Design the piece that clamps three stacked angular-contact bearings in the bearing block of an electric press cylinder. Measure from the block's top face. The outer rings, 42 mm across, end nominally 2 mm below it, but a matched set may be up to 0.75 mm narrow. The block has six M4 threads on a 52 mm circle. A 24 mm spacer turns on the screw in the middle and must go in after this part. The barrel, with a 62 mm bore, is slid over from above and needs guiding onto its dowels. A rubber-like stop ring, 36 mm outside, 23 inside and 8 thick, is glued on top once the spacer is in. If the cylinder overruns its rear end, the ball nut lands on this ring; the heads of the nut's six M6 screws, 10 mm across on a 47 mm circle, stand 6 mm below the nut's face. When the cylinder pulls, the outer rings push up with 10.78 kN, or 16.2 kN at peak. Yearly need: 300.

The clamping must always land on the rings and never on the block. A 41.95 mm nose reaches down 2 mm, and the flange stands 1 mm clear of the block, so even the narrowest set is gripped. The nose is relieved to 34 mm inside and touches only outer rings.

In a pull the six M4 screws share 10.78 kN: 10,780 / (6 x 8.8) = 204 MPa, about 307 at the peak, within an 8.8 screw. The screws must be tight, or the rings lift at each pull: 3 N m gives each about 3,000 / (0.2 x 4) = 3,750 N, or 426 MPa, and the six together 22.5 kN, above the 16.2 kN peak. Their heads sink into a 7 mm flange and leave 2.5 mm of C45 beneath.

The flange is 61.92 mm across with a chamfered edge, so it leads the barrel's bore into place. A 35 mm boss carries the stop ring, which overhangs it by 0.5 mm all round, and the 25 mm bore lets the spacer through and keeps it central. The inner edges of the nut's screw heads lie on a circle of 47 - 10 = 37 mm, so the heads pass the boss with 1 mm a side, and the ring can give 4 mm before they meet the flange. A 37 mm boss would leave them no clearance, and they could strike its rim once the ring has given 2 mm. Nose and pilot are turned in one chucking, and the screw holes are milled afterwards.

The model, in build123d:

```python
"""Bearing retainer. Clamps the outer rings, leads the barrel onto its dowels and carries the rear buffer."""

import math
from build123d import *

CLEAR = {3: 3.4, 4: 4.5, 5: 5.5, 6: 6.6, 8: 9.0}
COUNTERBORE = {4: (7.5, 4.5), 6: (11, 6.5), 8: (14, 8.5)}
LEAD_IN = 0.5
HOUSING_H, PLATE_T = 41, 12
PLATE_TOP = HOUSING_H + PLATE_T
BARREL_BORE = 62
PILOT_D = BARREL_BORE - 0.08
BLOCK_H = 33
BLOCK_FLOOR = 6
SPIGOT_H = 14
BEARING_D = 42
BEARING_W = 13
BEARINGS = 3
RETAINER_T, RETAINER_BOSS_D, RETAINER_H, RETAINER_BORE, RETAINER_RELIEF = 8, 35, 10, 25, 34  # the boss passes inside the heads of the ball nut's screws
RETAINER_PCD = 52
RETAINER_SCREWS = 6
RETAINER_CLOCK = 15
CLAMP_GAP = 1  # under the retainer's flange, so that its nose bears on the outer rings of the narrowest matched set of ISO 492
BARREL_Z = PLATE_TOP + BLOCK_H
BEARING_Z = PLATE_TOP - SPIGOT_H + BLOCK_FLOOR
RETAINER_NOSE = BARREL_Z - BEARING_Z - BEARINGS * BEARING_W


def polar(radius, angle):
    return radius * math.cos(math.radians(angle)), radius * math.sin(math.radians(angle))


def bolt_circle(pcd, count, start=0):
    return [polar(pcd / 2, start + 360 * k / count) for k in range(count)]


def chamfered(profile):
    """Corners (diameter, z) of a turned outline; a third number breaks that corner at 45 degrees."""
    points = []
    for k, (d, z, *size) in enumerate(profile):
        if not size:
            points.append((d, z))
            continue
        for other in (profile[k - 1], profile[(k + 1) % len(profile)]):
            share = size[0] / math.hypot((other[0] - d) / 2, other[1] - z)
            points.append((d + (other[0] - d) * share, z + (other[1] - z) * share))
    return list(dict.fromkeys(points))


def half_section(profile):
    with BuildSketch(Plane.XZ) as section:
        with BuildLine():
            Polyline([(d / 2, z) for d, z in chamfered(profile)], close=True)
        make_face()
    return section.sketch


def holes(points, d, start, depth, plane=Plane.XY):
    """Holes from the level start, depth along the plane's normal."""
    with Locations(*[plane.location * Pos(x, y, start + depth / 2) for x, y in points]):
        Cylinder(d / 2, abs(depth), mode=Mode.SUBTRACT)


def sunk_holes(points, size, start, depth):
    """Clearance holes with a counterbore for a cap head."""
    holes(points, CLEAR[size], start, depth)
    holes(points, COUNTERBORE[size][0], start, math.copysign(COUNTERBORE[size][1], depth))


def retainer_profile():
    nose = BEARING_D - 0.05
    return [(RETAINER_RELIEF, -RETAINER_NOSE), (nose, -RETAINER_NOSE, LEAD_IN), (nose, CLAMP_GAP), (PILOT_D, CLAMP_GAP), (PILOT_D, RETAINER_T, LEAD_IN),
            (RETAINER_BOSS_D, RETAINER_T), (RETAINER_BOSS_D, RETAINER_H), (RETAINER_BORE, RETAINER_H), (RETAINER_BORE, 0), (RETAINER_RELIEF, 0)]


with BuildPart() as retainer:
    revolve(half_section(retainer_profile()))
    sunk_holes(bolt_circle(RETAINER_PCD, RETAINER_SCREWS, RETAINER_CLOCK), 4, RETAINER_T, -RETAINER_T)

result = retainer.part
```
